If a 1 litre flask breaks in a shaking incubator, the liquid must stay on the chamber floor and not run into the drive below it. Two of these pieces, 1,200 a year, meet on the cabinet's middle plane and make a rim round the drive, which measures 660 x 462 mm and must lift out through it. With heights from the cabinet's underside, the rim stands on cross channels at 30 mm and carries a thin welded floor, 930 x 621 mm, whose top falls 1 degree from 51 mm at the rim's front to 43 mm at its back; above, a cover with its underside at 61 mm and a skirt measuring 698 x 496 mm inside closes on a push-on edge seal that fills the last 4 mm, and everything is wiped with water and 70% ethanol.

A rim with all four corners bent in one strip would close round the press brake's tool. I therefore make it from two equal U-shaped halves and weld them in the middle of the long sides, away from the corners.

Joined, they leave a well of 680 x 478 mm. The drive passes with 10 mm at each end and 8 mm at front and back.

The strip is 27 mm high, from the channels at 30 mm to 57 mm, where the seal begins. It stands 6 mm above the floor at the front and 14 mm at the back. Outside the rim lie 0.578 - 0.332 = 0.246 m² at a mean depth of about 11 mm, or 2.7 litres, well over the one flask.

The sheet is 3 mm stainless 304. That gives the push-on seal a firm edge and the thin floor something stiff to be welded to. The corners have a 4.5 mm inside radius, so the seal can follow them without a joint.

The model, in build123d:

```python
"""Coaming. Half of the rim round the drive; it stands on the channels and carries the floor."""

from build123d import *

NOTCH_H = 27
CHANNEL = 3
WELL = (680, 478)
COAMING_T = 3
COAMING_TOP = 57
PLATE_Z = NOTCH_H + CHANNEL


def across(axis, at):
    """A sketch plane square to an axis: X gives (y, z), Y gives (x, z), Z gives (x, y)."""
    return {"X": Plane.YZ.offset(at), "Y": Plane.XZ.offset(-at), "Z": Plane.XY.offset(at)}[axis]


def prism(sketch, axis, span, mode=Mode.ADD):
    faces = [across(axis, span[0]) * f for f in sketch.faces()]
    extrude(faces, span[1] - span[0], dir=[int(axis == a) for a in "XYZ"], mode=mode)


def bent(path, t, axis, span):
    """Sheet of thickness t whose middle follows path."""
    with BuildLine(mode=Mode.PRIVATE) as line:
        FilletPolyline(*path, radius=1.5 * t if t < 3 else 2 * t)
    with BuildSketch(mode=Mode.PRIVATE) as s:
        for side in (Side.LEFT, Side.RIGHT):
            make_face(line.wire().offset_2d(t / 2, side=side).edges())
    prism(s.sketch, axis, span)


with BuildPart() as p:
    x, y = ((v + COAMING_T) / 2 for v in WELL)
    bent([(0, -y), (x, -y), (x, y), (0, y)], COAMING_T, "Z", (PLATE_Z, COAMING_TOP))

result = p.part
```
